A robot's upper arm is a 96 mm aluminium tube, and its shoulder joint ends in a neck 146 mm across. Please design the piece between them. Datum: the neck's end face, z = 0, pointing along the tube.

The neck has a bore 129 mm wide and 16 deep. Twelve M5 screws come in through its wall every 30° from the x axis, cross the bore 5 mm inside and lean 14°, tips toward the mouth; a 3 mm dowel at radius 67 and 15° sets the angle. The tube ends at z = 31, where it is turned to 95 mm and has a 1.4 mm chamfer for a 1 mm O-ring. It offers eight M6 threads on an 83 circle, 14 deep, the first at 22.5°, and a 4 mm dowel on the same circle at 0°.

A 7 mm cable with its plugs passes through the middle. The arm bends this joint with up to 346 N m. It stands in view, and splashes must stay out. 400 a year.

Every surface is round, so I turn it from hollow 6061-T6 bar; 400 a year then need no pattern.

A spigot 128.94 mm across and 15.85 long enters the neck and is tapped for the leaning screws, which pull the shoulder against the neck's face. A chamfer at its tip makes room for an O-ring. The M5 threads break through to the inside past that ring, so threadlocker must seal them.

The far end has a floor 8 mm thick, from z = 23 to 31, with the eight M6 clearance holes. At 346 N m the most loaded screw takes 2 × 346 / (8 × 0.0415) = 2.1 kN. The heads lie inside, where the room is 97 mm wide at the floor and clears them. They must be tightened before the cone goes on the neck.

A rim 3 mm high centres the tube, and the O-ring in the tube's chamfer seals against rim and floor. The floor's 60 mm hole passes cable and plugs. Outside, a curve runs from 146 to 106 mm. A fine groove and two small M3 screws on the flank carry no load.

The part in build123d (millimetres):

```python
"""Shoulder cone."""

import math
from types import SimpleNamespace as Sizes
from build123d import *

TUBE_OFFSET = 191
PITCH = {2.5: 0.45, 3: 0.5, 4: 0.7, 5: 0.8, 6: 1, 8: 1.25, 10: 1.5}
CLEARANCE = {2.5: 2.9, 3: 3.4, 4: 4.5, 5: 5.5, 6: 6.6, 8: 9, 10: 11}
SUNK_HEAD = {3: (6.72, 2), 8: (17.92, 5)}
LEAD, EDGE_BREAK = 0.5, 0.4  # chamfers: lead-ins, and edges that a hand meets
PORT_PLAY = 0.03
PORT_LEAN, PORT_SCREW_AT = 14, 5  # the screws cross the bore this far from the mouth
DOWEL = (4, 10)
PORT_DOWEL = (3, 8)
SEAL_CHAMFER = 1.4
TIP_GAP = 0.15  # a spigot stops short of the socket's floor, where its O-ring lies
SHOULDER_PORT = Sizes(r=73, bore=64.5, inside=58, depth=16, screws=12, screw=(5, 12))
BEARING_WIDTH = 7
SEAL_WIDTH = 4
PLATE_THICK, PLATE_RIM, PLATE_SPIGOT = 11, 4, 2.5
READER = 2.6
READ_GAP = 0.4
MOTOR_RING = Sizes(bore=21, r=27.5, read_at=24.3, thick=2, poles="64/63 pole pairs of 1.28")
WEB = Sizes(length=6, blend=1, at=0.55)  # of the joint's torque sensor; the cone doesn't use it


def joint_sizes(**given):
    """Adds the heights that follow from a joint's stack of parts."""
    j = Sizes(**given)
    j.front, j.crown = j.flank[0][1], j.flank[-1][1]
    j.face = j.front - j.ring
    j.spline_z = j.gear_z - j.gear_length
    j.hub_z = j.spline_z - j.flange
    j.hub_face, j.dowel_at = j.hub_z - j.hub, j.hub_screws[1] + j.dowel_out
    j.floor = j.gear_z + j.bulkhead
    j.seal_z = j.floor - BEARING_WIDTH - LEAD - SEAL_WIDTH
    j.stack_z = j.floor + j.end_turns + 1.5
    j.plate_z = j.stack_z + j.stack + j.end_turns + 0.5
    j.sleeve_top = j.plate_z + PLATE_SPIGOT
    j.brake_z = j.plate_z + PLATE_THICK
    j.brake_top = j.brake_z + j.brake_length
    j.board_z = j.sleeve_top + PLATE_RIM + j.post
    j.post_r, j.sleeve_r = j.stator_r + 3.5, j.stator_r + 7
    j.ring_top = j.board_z - READER - READ_GAP
    j.board_r, j.plate_flat = j.sleeve_r + 0.5, j.brake_r + 0.5
    j.flat = max(j.plate_flat, MOTOR_RING.r + 2)
    j.track_r, j.cam_r, j.end_r, j.shaft_bore = (j.shaft_r - step for step in (0.5, 1.5, 2.5, 4))
    j.across_flats, j.hexagon = 2 * j.cam_r - 1.5, 2 * j.shaft_r - 4
    j.cam_z, j.boss_z = j.spline_z + j.teeth + 6, min(j.gear_z, j.seal_z - 1.5)
    j.tube_bore, j.tube_seat, j.boss_r = j.tube_r - 1, j.tube_r + 0.25, j.tube_r + 3.5
    j.mouth_r, j.collar_r = j.gear_r + 0.5, j.gear_r - 3.5
    j.window_r = min(j.port.inside, j.spline_r + 3) - 0.5
    j.gauge_r, j.gauge_z = (j.hub_r + j.window_r) / 2, j.hub_face + WEB.at * j.hub
    return j


LARGE = joint_sizes(
    size=32, frame=32, flank=((74.5, -84), (77, -10), (75, 48), (69.5, 80), (58, 102), (36, 118)), ring=15, seam=46, step=107, tongue=(34, 9, 16, 18),
    gear_z=-36, gear_r=71, gear_length=42, race=22, spline_r=55, cup_r=41, teeth=14, gear_screws=(12, 66, 5, 30), spline_screws=(16, 50, 5, 12),
    flange=11, rim=5, hub=20, hub_r=36, hub_screws=(12, 29, 6, 25), dowel_out=0, spokes=(12, 7), web=1.7, corner=3.5, port=SHOULDER_PORT,
    bulkhead=15, shaft_r=17.5, bearing_r=23.5, seal_r=21, nose_seal_r=18.5, tube_r=10, tube_nose=17, tube_bearing=("6704", 13.5),
    stator_r=50, gap_r=34, stack=32, end_turns=5, coils=24, poles=20, brake_r=42, brake_length=20, post=40,
    bearing="6807", preload=300, motor="4.3 N m, 5.6 peak", brake="5 N m 17 W", amps=17, rated=280, peak=346, speed=120,
    grams=Sizes(case=1250, spline=1350, wave=330, stator=960, rotor=530, brake=485, disc=60, bearing=28))
SHOULDER_NECK = Sizes(port=SHOULDER_PORT, length=TUBE_OFFSET + LARGE.face, root=None)
TUBE = Sizes(r=48, end_r=47.5, wall=3, ribs=8, rib_r=5.5, rib_at=41.5, seat=3, screw=(6, 20))
SHOULDER_CONE = Sizes(port=SHOULDER_PORT, start=SHOULDER_NECK.length, length=34, belly=(66.5, 17), end_r=53)
CONE_SEAM = Sizes(at=9, width=1, depth=0.5)  # from the small end
CONE_FLOOR, CONE_BORE = 8, 30
FLIP = Rot(180, 0, 0)
BACK = Plane(origin=(0, 0, 0), x_dir=(-1, 0, 0), z_dir=(0, 1, 0))  # radius toward -x, height along z


def polar(r, angle):
    return r * math.cos(math.radians(angle)), r * math.sin(math.radians(angle))


def spaced(count, half_step=True):
    return [(k + 0.5 * half_step) * 360 / count for k in range(count)]


def on_circle(r, z, angles, facing=Location()):
    return [Pos(*polar(r, a), z) * facing for a in angles]


def radial(r, z, angles):
    return [Rot(0, 0, a) * Pos(r, 0, z) * Rot(0, 90, 0) for a in angles]


def ring(inner, outer, z0, z1, *lead_in):
    return [(inner, z0, *lead_in), (outer, z0), (outer, z1), (inner, z1)]


def half_section(profile):
    """The face inside (radius, height) corners; a third number chamfers a corner, "arc" makes it the middle of an arc."""
    with BuildSketch() as section:
        with BuildLine():
            for before, corner, after in zip(profile[-1:] + profile, profile, profile[1:] + profile[:1]):
                if "arc" in corner:
                    ThreePointArc(before[:2], corner[:2], after[:2])
                elif "arc" not in after:
                    Line(corner[:2], after[:2])
        make_face()
        for r, z, size in (c for c in profile if len(c) == 3 and "arc" not in c):
            chamfer(section.vertices().sort_by_distance((r, z, 0))[0], size)
    return section.face()


def turn(profile, mode=Mode.ADD, plane=BACK):
    """Revolves a profile into the part being built."""
    revolve(plane * half_section(profile), Axis(plane.origin, plane.y_dir), mode=mode)


def holes(places, d, depth, thread=0, pitch=0, sink=0, counterbore=None, reamed=False):
    """A set of like holes, each running down from its place. thread is the tapped length."""
    return Sizes(places=places, d=d, depth=depth, thread=thread, pitch=pitch, sink=sink, counterbore=counterbore, reamed=reamed)


def tapped(places, d, length, through=False):
    return holes(places, d, length if through else length + 2 * PITCH[d], thread=length, pitch=PITCH[d])


def drill(*sets):
    """Cuts sets of holes into the part being built."""
    for h in sets:
        r, core = h.d / 2, (h.d - h.pitch) / 2
        mouth = [(r, 1)]
        if h.sink:
            mouth = [(h.sink / 2 + 1, 1), (r, r - h.sink / 2)]
        if h.counterbore:
            wide, deep = h.counterbore
            mouth = [(wide / 2, 1), (wide / 2, -deep), (r, -deep)]
        bottom = [(r, -h.thread), (core, -h.thread), (core, -h.depth)] if 0 < h.thread < h.depth else [(r, -h.depth)]
        with Locations(*h.places):
            add(turned([(0, 1), *mouth, *bottom, (0, -h.depth)]), mode=Mode.SUBTRACT)


def turned(profile, *hole_sets):
    with BuildPart() as piece:
        turn(profile)
        drill(*hole_sets)
    return piece.part


def port_screw_places(port, at, out):
    """On each screw's axis, this far outside the bore."""
    return [at * p * Rot(0, PORT_LEAN, 0) * Pos(0, 0, out) for p in radial(port.bore, -PORT_SCREW_AT, spaced(port.screws, False))]


def spigot_holes(port, at):
    """at: the spigot's shoulder, z pointing away from its tip."""
    return tapped(port_screw_places(port, at, 1), port.screw[0], port.bore - port.inside + 3, through=True)


def port_dowel_place(port):
    """In the shoulder, between two screws."""
    return Pos(*polar(port.bore + 2.5, 180 / port.screws))


def spigot_dowel(port, at, angle=0):
    return holes([at * Rot(0, 0, angle) * port_dowel_place(port) * FLIP], PORT_DOWEL[0], PORT_DOWEL[1] / 2, reamed=True)


def spigot_corners(port, shoulder):
    r = port.bore - PORT_PLAY
    return (r, shoulder - port.depth + TIP_GAP, SEAL_CHAMFER - TIP_GAP), (r, shoulder)


def cone_profile(cone):
    port, seat = cone.port, cone.length - TUBE.seat
    floor, tip = seat - CONE_FLOOR, TIP_GAP - port.depth
    return [(port.inside, tip, LEAD), *spigot_corners(port, 0), (port.r, 0, EDGE_BREAK), (*cone.belly, "arc"), (cone.end_r, cone.length, EDGE_BREAK),
            (TUBE.end_r + 2 * PORT_PLAY, cone.length, LEAD), (TUBE.end_r + 2 * PORT_PLAY, seat), (CONE_BORE, seat, 1), (CONE_BORE, floor, 1), (TUBE.r + 0.5, floor), (port.inside, 3)]


def cone_holes(cone):
    return holes(on_circle(TUBE.rib_at, cone.length - TUBE.seat, spaced(TUBE.ribs)), CLEARANCE[TUBE.screw[0]], CONE_FLOOR)


def cone_dowel(cone):
    return holes(on_circle(TUBE.rib_at, cone.length - TUBE.seat, [0]), DOWEL[0] + 0.05, CONE_FLOOR, reamed=True)


def cone_flank(cone):
    return Edge.make_three_point_arc((cone.port.r, 0), cone.belly, (cone.end_r, cone.length))


def cone_seam(cone):
    """Root radius, from and to of the fine groove round a cone."""
    top = cone.length - CONE_SEAM.at
    return round(cone_flank(cone).find_intersection_points(Axis((0, top, 0), (1, 0, 0)))[0].X - CONE_SEAM.depth, 1), top - CONE_SEAM.width, top


def cone_screw_holes(cone):
    """Two flush screws on the flank, 5° to either side of -x."""
    flank = cone_flank(cone)
    spot, lean = flank @ 0.22, flank.tangent_angle_at(0.22) - 90
    places = [p * Rot(0, -lean, 0) for p in radial(spot.X, spot.Y, (175, 185))]
    return holes(places, 3, 8, thread=7, pitch=PITCH[3], sink=SUNK_HEAD[3][0])


cone = SHOULDER_CONE

port, (root, z0, z1) = cone.port, cone_seam(cone)
with BuildPart() as piece:
    turn(cone_profile(cone))
    turn(ring(root, port.r, z0, z1), Mode.SUBTRACT)
    drill(cone_holes(cone), cone_dowel(cone), cone_screw_holes(cone), spigot_holes(port, Location()), spigot_dowel(port, Location()))

result = piece.part
```
